This jaw carries one finger of a three-jaw gripper and slides 3 mm outward from its closed place. Heights are from the guide's floor, radii from the gripper's axis, jaw closed.

The hard anodised aluminium guide is a T-slot: 10.2 wide up to height 5, then 6 wide. The body's outside is at radius 15. A cover at height 11.1 has a 6.4 wide slot from radius 8.7 outward, which should stay shut from below.

A T-shaped hook drives the jaw by rising 5.5. It leans 30° inward going up. Its outer face is at radius 7.41 at height 5; it is 5.7 wide and 2.45 thick, on a 2.8 web.

The finger bolts to the outer face with two M3 screws at heights 7.5 and 13.5, with 5 mm sleeves 2.5 deep. It pulls outward with up to 105 N at height 32. Greased, light dust; 1,800 a year.

Steel sliding on a hard track and on a hook calls for a hard skin, so the jaw is 16MnCr5: milled from square bar, case hardened, then ground on its guide faces and hook slot.

The foot is 10 wide, 4.94 high and 12 long, which leaves about 8 mm guided when open. The neck is 5.94 wide. Small reliefs beside it let the grinding wheel finish the ribs' top faces.

The sloping slot has 2.6 mm of head room, 0.15 more than the hook. Two lips, 1.7 thick, close behind it and pull the jaw in. Ramps at their upper ends lead the hook in.

A shoulder at 10.8 runs under the cover and keeps its slot shut. The outer face stands at radius 15.1, so a wide finger clears the body. The lower finger hole is blind and stops short of the hook slot. The sleeve seats leave walls of only 0.47 mm, the price of a 6 mm slot.

The model, in CadQuery:

```python
"""Jaw."""

import math
import cadquery as cq

LEAD_IN = 0.3
DRILL_POINT = 118
GUIDE_Z = 37
GUIDE_H = 5
SLOT_W = 6
GUIDE_PLAY = 0.06  # after hard anodising
JAW_OUT, JAW_H, POST_L, FOOT_W, JAW_EDGE = 15.1, 17, 6, 10, 0.1
JAW_W, FOOT_H, JAW_Z = SLOT_W - GUIDE_PLAY, GUIDE_H - GUIDE_PLAY, GUIDE_Z + GUIDE_PLAY / 2
POST_IN = JAW_OUT - POST_L
FOOT_IN, FOOT_LEAD_IN, NECK_IN, NECK_H = 3.1, 0.5, 5.1, 10.8
RELIEF_W, RELIEF_LEAN, RELIEF_Y, RELIEF_Z = 0.8, 10, JAW_W / 2 - 0.1, FOOT_H - 0.25
FINGER_ZS, SLEEVE_D, SLEEVE_DEPTH = (7.5, 13.5), 5, 2.5  # H9 seats for the fingers' locating sleeves
M3, M3_PITCH = 3, 0.5
FINGER_THREAD, FINGER_DRILL_DEPTH = 6.5, 7.3  # the lower, blind hole
HOOK_ANGLE, HOOK_R = 30, 7.5  # lean from the axis; the pushing face's radius at the top of the guide
HOOK_W = 6.35
HOOK_T = 2.6
LIP_T = 1.7
THROAT_W = 3.3
LIP_RAMP, LIP_RAMP_T = 25, 1  # the lips' lead-in: its angle to the slope, and the width of its cut
JAW_HOOK_Z = GUIDE_Z + GUIDE_H - JAW_Z
LIP_R = HOOK_R - HOOK_T / math.cos(math.radians(HOOK_ANGLE))  # the lips' pulling face, at the top of the guide


def point_length(d):
    """The length of a twist drill's point."""
    return d / 2 / math.tan(math.radians(DRILL_POINT / 2))


def hook_plane(z):
    """Square to a hook's slope: x = 0 is the pushing face, the gripper's axis lies toward -x."""
    lean = math.radians(HOOK_ANGLE)
    return cq.Plane(
        origin=(HOOK_R, 0, z),
        xDir=(math.cos(lean), 0, math.sin(lean)),
        normal=(-math.sin(lean), 0, math.cos(lean)),
    )


# Neck and post
jaw = (
    cq.Workplane("XZ")
    .polyline([(NECK_IN, 0), (JAW_OUT, 0), (JAW_OUT, JAW_H), (POST_IN, JAW_H), (POST_IN, NECK_H), (NECK_IN, NECK_H)])
    .close()
    .extrude(JAW_W / 2, both=True)
    .edges(">Z or (|Z and (not <X))")
    .chamfer(JAW_EDGE)
    .edges("|Z and <X")
    .chamfer(LEAD_IN)
)

# Foot with its two guide ribs
foot = (
    cq.Workplane("XY", origin=(FOOT_IN, 0, 0))
    .box(JAW_OUT - FOOT_IN, FOOT_W, FOOT_H, centered=(False, True, False))
    .edges("|Z and >X")
    .chamfer(JAW_EDGE)
    .edges("|Z and <X")
    .chamfer(FOOT_LEAD_IN)
)
jaw = jaw.union(foot)

# Grinding reliefs
relief = (
    cq.Workplane("YZ", origin=(0, RELIEF_Y, RELIEF_Z))
    .transformed(rotate=(0, 0, -RELIEF_LEAN))
    .rect(RELIEF_W, RELIEF_W, centered=False)
    .extrude(JAW_OUT)
)
jaw = jaw.cut(relief).cut(relief.mirror("XZ"))

# Sloping T-slot for the hook: head room, throat and mouth
half_slot = [
    (0, HOOK_W / 2),
    (-HOOK_T, HOOK_W / 2),
    (-HOOK_T, THROAT_W / 2),
    (-HOOK_T - LIP_T, THROAT_W / 2),
    (-HOOK_T - LIP_T, HOOK_W / 2),
    (-HOOK_T - LIP_T - HOOK_R, HOOK_W / 2),
]
slot = (
    cq.Workplane(hook_plane(JAW_HOOK_Z))
    .polyline(half_slot + [(x, -y) for x, y in reversed(half_slot)])
    .close()
    .extrude(JAW_H, both=True)
)
jaw = jaw.cut(slot)

# Lead-in on the lips' upper ends
ramp = (
    cq.Workplane("XZ", origin=(LIP_R - LEAD_IN, 0, JAW_HOOK_Z))
    .transformed(rotate=(0, 0, HOOK_ANGLE + LIP_RAMP))
    .rect(LIP_RAMP_T, HOOK_T, centered=(False, True))
    .extrude(HOOK_W / 2, both=True)
)
jaw = jaw.cut(ramp)

# Finger holes: the lower one blind, the upper one through
drill_d = M3 - M3_PITCH
finger_hole = [
    (0, 0),
    (0, SLEEVE_D / 2 + JAW_EDGE),
    (-JAW_EDGE, SLEEVE_D / 2),
    (-SLEEVE_DEPTH, SLEEVE_D / 2),
    (-SLEEVE_DEPTH, M3 / 2 + JAW_EDGE),
    (-SLEEVE_DEPTH - point_length(2 * JAW_EDGE), M3 / 2),
    (-FINGER_THREAD, M3 / 2),
    (-FINGER_THREAD, drill_d / 2),
    (-FINGER_DRILL_DEPTH, drill_d / 2),
    (-FINGER_DRILL_DEPTH - point_length(drill_d), 0),
]
for z in FINGER_ZS:
    jaw = jaw.cut(
        cq.Workplane("XZ", origin=(JAW_OUT, 0, z))
        .polyline(finger_hole)
        .close()
        .revolve(360, (0, 0), (1, 0))
    )

result = jaw
```
